This handle carries every other piece of a pipe wrench. From the nut's centre, x runs down the grip and y rearward; a shank 21 by 11 mm passes through, its jaw end leaning 3° forward, and must rock 2.5° forward and 2° back without turning. Its nut, 29 by 15 mm and thumb-turned, pulls jawward with 10 kN, and the shank presses forward with 4.9 kN. A toothed block, 30 by 20 mm, sits with its front corner at x -44.4, y -48.5, its rear end tilted 11° jawward; its 6.8 mm lug is 12.5 mm deep, ends round 21 mm from that corner and takes 4.9 kN rearward, with a 5 mm spring pin 6.5 mm along and 7 mm deep. Springs surround the shank 15 to 54 mm above the nut's centre: a 7 mm coil ends 18 mm behind the axis at 32 mm, a 5.8 mm tongue 14.1 mm in front, and a strap reaches 6.35 mm out on the +z side. A hand pushes forward with up to 500 N at x 196; drops, rain and low weight matter, for 50,000 a year.

The shank needs a long closed passage with room for springs, which a sand core forms in one go. Ductile iron suits that casting, takes drops and bears the shank's side load.

The passage is 12 mm wide, so the 11 mm shank can rock but not turn. Just above the nut it narrows to a 22 mm round throat, whose front is the land that carries the shank. The springs lie in a wider bay beyond, with a pocket for the coil and a recess for the tongue.

The nut's gap is milled 16.2 mm wide and tilted 1.5°, to be square to the shank as it leans under load. The heel seat is milled too. Its slot is 7 mm wide and 13.5 mm deep, and its round end takes the lug's thrust, so the pin hole carries none.

The grip is an I-section to save weight, with 2° draft and a web that thickens from 7 mm at the end to 10 mm near the head. Powder coat keeps off rust.

The part in CadQuery (millimetres):

```python
"""Handle. The nut's centre, from which the brief measures, is at (44, 30.5, 0) here; x and y run the same way."""

import cadquery as cq
from math import radians, sin, tan

CAST_DRAFT, EDGE_R = 2, 2.3
WAIST_X, WAIST, WAIST_R, END_X, END_R = 197, 9.5, 300, 240, 12
NUT_LUGS = [(76, 12, 28), (61, 26.5, 12), (51.5, 29.8, 3.5)]
NUT_GAP = [(52.7, 15.2, 2), (37.3, 14, 2)]
HOUSING = [(34.8, 45, 5), (14, 53, 30), (-5.7, 48, 9), (-9.5, 12, 20)]
HEEL = [(-8, -19.4, 4), (32, -12.3, 60)]
HANDLE_OUTLINE = [(WAIST_X, WAIST, WAIST_R), *NUT_LUGS, *NUT_GAP, *HOUSING, *HEEL, (WAIST_X, -WAIST, WAIST_R)]
GRIP_Z = [(-20, 10), (0, 10), (35, 10.5), (270, 7)]  # x, half thickness
HOUSING_RISE = [(-20, 0.6), (-4, 0.6), (19, 3.2), (28, 3.2), (35, 0), (270, 0)]  # x, height over the grip
CHEEK_FADE = [(-24, 0), (-12, 0), (12, 1), (60, 1)]  # y, share of that height
HUMP_Y, HUMP_R = 33, 21.5  # the cheeks curve down toward the rear
CHEEK_X, CHEEK_Y = range(-14, 260, 3), range(-22, 55, 4)
WEB, WEB_TAPER, CHANNEL_SLOPE, FLOOR_R, FLANGE_R = 7, 0.4, 30, 3, 1.5  # the web thickens by WEB_TAPER degrees a side toward the head
CHANNEL = [(25, 4.8), (WAIST_X, 3.2), (END_X, 4.5)]  # x, half width of the floor
HANG_SLOT = [(222, 3.4), (240.5, 4.5)]
SHANK = cq.Location((44, 30.5, 0), (0, 0, 3))
PASSAGE_T, PASSAGE_X, CORE_R, CORE_EDGE_R, WALL_R = 12, (-75, 50), 2, 0.6, 4
THROAT_Y = 0.35
THROAT = [(0, 11), (-12.5, 11), (-14.4, 12.1), (-17, 12.1)]  # x, radius about THROAT_Y, with a lead-in for the thread
BAY_END, GUIDE_TOP, MOUTH_WALL, FRONT_WALL, RAMP_WALL, REAR_WALL = -14.6, -51.5, -14.4, -13.3, -12.2, 12.65
BAY = [(PASSAGE_X[0], MOUTH_WALL, CORE_R), (GUIDE_TOP - 1.3, MOUTH_WALL, CORE_R), (GUIDE_TOP + 0.5, FRONT_WALL, CORE_R), (-26, FRONT_WALL, WALL_R),
       (BAY_END, RAMP_WALL, CORE_R / 2), (BAY_END, REAR_WALL, CORE_R / 2), (PASSAGE_X[0], REAR_WALL, CORE_R)]
SPRING_X, POCKET_D, POCKET_Y, CHUTE_Y, STRAP_WALL, RECESS, RECESS_T = -32, 7.8, 18, 16.5, 6.6, 0.8, 7.6
NUT_SEAT, GAP_X, GAP_FLOOR, GAP_R = SHANK * cq.Location((0, 0, 0), (0, 0, 1.5)), (-8.4, 7.8), -16.2, 2
SEAT = cq.Location((-0.4, -18, 0), (0, 0, 11))
SEAT_L = 30.5
JAW_T = 20
SLOT_W = 7
SLOT_DEPTH = 13.5
LUG_ROOT = 0.5
LUG_L = 21  # the lug's round end bears on the slot's end and takes the thrust along the seat
PIN_AT = (7, 6.5)
PIN_D = 5
THREAD_D = 21
NUT_D = 29
TONGUE_X = (-48.5, -19)


def rounding(a, corner, b):
    """Start, middle and end of the arc that rounds a corner (x, y, radius) between its neighbours."""
    x, y, r = corner
    at = cq.Vector(x, y, 0)
    u = (cq.Vector(a[0], a[1], 0) - at).normalized()
    v = (cq.Vector(b[0], b[1], 0) - at).normalized()
    half = u.getAngle(v) / 2
    reach = r / tan(half)
    return at + u * reach, at + (u + v).normalized() * (r / sin(half) - r), at + v * reach


def trace(path, corners):
    """Draw on along corners (x, y, radius), up to the end of the last arc; the first and last corner only give direction."""
    for a, corner, b in zip(corners, corners[1:], corners[2:]):
        start, middle, end = rounding(a, corner, b)
        path = path.lineTo(start.x, start.y).threePointArc(middle, end)
    return path


def outline(corners):
    """A closed outline through corners (x, y, radius)."""
    start = rounding(corners[-2], corners[-1], corners[0])[2]
    path = cq.Workplane("XY").moveTo(start.x, start.y)
    return trace(path, [corners[-1], *corners, corners[0]]).close()


def oblong(stations, z=0, grow=0):
    """A round-ended wire about the x axis, through stations (x, half width), at height z."""
    side = [(x, -w - grow, WAIST_R) for x, w in stations]
    back = [(x, -y, r) for x, y, r in reversed(side)]
    path = cq.Workplane("XY", origin=(0, 0, z)).moveTo(*side[0][:2])
    path = trace(path, side).lineTo(*side[-1][:2]).tangentArcPoint(back[0][:2], relative=False)
    path = trace(path, back).lineTo(*back[-1][:2]).tangentArcPoint(side[0][:2], relative=False)
    return path.close().val()


def drafted(corners, z):
    """A round-edged block with casting draft, from the parting up or down to z."""
    block = outline(corners).extrude(abs(z), taper=CAST_DRAFT).faces(">Z").edges().fillet(CORE_EDGE_R)
    return block if z > 0 else block.mirror("XY")


def drafted_block(x0, x1, y0, y1, z):
    return drafted([(x, y, CORE_R) for x, y in ((x0, y0), (x1, y0), (x1, y1), (x0, y1))], z)


def between(rows, at):
    return next(a + (b - a) * (at - p) / (q - p) for (p, a), (q, b) in zip(rows, rows[1:]) if at <= q)


def cheek_z(x, y):
    """Half the handle's thickness: the grip's taper, the housing's rise and the rounding of the hump."""
    hump = (1 - (max(y - HUMP_Y, 0) / HUMP_R) ** 2) ** 0.5
    return (between(GRIP_Z, x) + between(HOUSING_RISE, x) * between(CHEEK_FADE, y)) * hump


def handle_body():
    """The handle's outside as moulded, parted at z = 0."""
    cheek = cq.Face.makeSplineApprox([[cq.Vector(x, y, cheek_z(x, y)) for y in CHEEK_Y] for x in CHEEK_X], tol=0.03)
    channel = cq.Workplane(obj=cq.Solid.makeLoft(
        [oblong(CHANNEL, WEB / 2), oblong(CHANNEL, WEB / 2 + JAW_T, JAW_T * tan(radians(CHANNEL_SLOPE)))]))
    channel = channel.faces("<Z").edges().fillet(FLOOR_R)

    edge = trace(cq.Workplane("XY").moveTo(END_X, END_R), [(END_X, END_R), *HANDLE_OUTLINE, (END_X, -END_R)])
    body = (
        edge.lineTo(END_X, -END_R)
        .tangentArcPoint((END_X, END_R), relative=False)
        .close()
        .extrude(JAW_T, taper=CAST_DRAFT)
        .split(cheek)
        .solids("<Z")
    )
    body = body.faces(">Z").edges().fillet(EDGE_R)
    body = body.cut(channel.rotate((END_X, 0, WEB / 2), (END_X, 1, WEB / 2), WEB_TAPER))
    flange = body.faces().filter(lambda f: len(f.innerWires()) > 0).val()
    body = body.newObject(flange.innerWires()[0].Edges()).fillet(FLANGE_R)

    hang_slot = cq.Solid.makeLoft([oblong(HANG_SLOT), oblong(HANG_SLOT, JAW_T, JAW_T * tan(radians(2 * CAST_DRAFT)))])
    body = body.cut(cq.Workplane(obj=hang_slot))
    slot_walls = cq.selectors.BoxSelector((WAIST_X, -END_R / 2, 0), (END_X + 5, END_R / 2, WEB / 2))
    body = body.faces(slot_walls).edges().filter(lambda e: e.BoundingBox().zmin > WEB / 4).fillet(FLANGE_R)  # the hanging slot's rim
    return body.mirror("XY", union=True)


def passage():
    """The cored room for shank and springs, in the shank's frame."""
    throat = (
        cq.Workplane("XY", origin=(0, THROAT_Y, 0))
        .polyline([(THROAT[0][0], 0), *THROAT, (THROAT[-1][0], 0)])
        .close()
        .revolve(360, (0, 0, 0), (1, 0, 0))
        .intersect(cq.Workplane("XY").box(2 * THREAD_D, 2 * THREAD_D, PASSAGE_T))
    )
    pocket = (  # the coil slides down a chute and snaps into its pocket
        cq.Workplane("XZ")
        .moveTo(SPRING_X, 0)
        .circle(POCKET_D / 2)
        .extrude(-POCKET_Y)
    )
    chute = (
        cq.Workplane("XZ")
        .moveTo((SPRING_X + PASSAGE_X[0]) / 2, 0)
        .slot2D(SPRING_X - PASSAGE_X[0] + POCKET_D, POCKET_D)
        .extrude(-CHUTE_Y)
    )
    room = drafted(BAY, STRAP_WALL)  # deeper on the strap's side
    room = room.union(drafted(BAY, -PASSAGE_T / 2))
    for side in (1, -1):
        room = room.union(drafted_block(TONGUE_X[0] - 1.3, TONGUE_X[1] - 1, FRONT_WALL - RECESS, 0, side * RECESS_T / 2))  # recess for the tongue
        room = room.union(drafted_block(-CORE_R, PASSAGE_X[1], FRONT_WALL, REAR_WALL, side * PASSAGE_T / 2))  # between the lugs
    return room.union(throat).union(pocket.union(chute))


body, room = handle_body(), cq.Workplane(obj=passage().val().moved(SHANK))
seat = cq.Plane(SEAT * cq.Plane.named("YZ").location)

nut_gap = (
    cq.Workplane(cq.Plane(NUT_SEAT))
    .center(sum(GAP_X) / 2, GAP_FLOOR + NUT_D)
    .box(GAP_X[1] - GAP_X[0], 2 * NUT_D, 2 * JAW_T)
    .edges("|Z")
    .fillet(GAP_R)
)
# the heel seat ends at a shoulder
heel = cq.Workplane(seat).rect(2 * SEAT_L, 2 * JAW_T).extrude(-JAW_T)
lug_slot = cq.Workplane(seat).slot2D(2 * LUG_L, SLOT_W).extrude(SLOT_DEPTH)
# the slot's mouth is chamfered for the lug's root
mouth = (
    cq.Workplane(seat)
    .slot2D(2 * (LUG_L + LUG_ROOT), SLOT_W + 2 * LUG_ROOT)
    .workplane(offset=2 * LUG_ROOT)
    .slot2D(2 * (LUG_L - LUG_ROOT), SLOT_W - 2 * LUG_ROOT)
    .loft()
)
pin = cq.Workplane(cq.Plane(SEAT)).moveTo(*PIN_AT).circle(PIN_D / 2).extrude(JAW_T, both=True)

handle = body.cut(room).cut(nut_gap).cut(heel).cut(lug_slot).cut(mouth).cut(pin)

result = handle
```
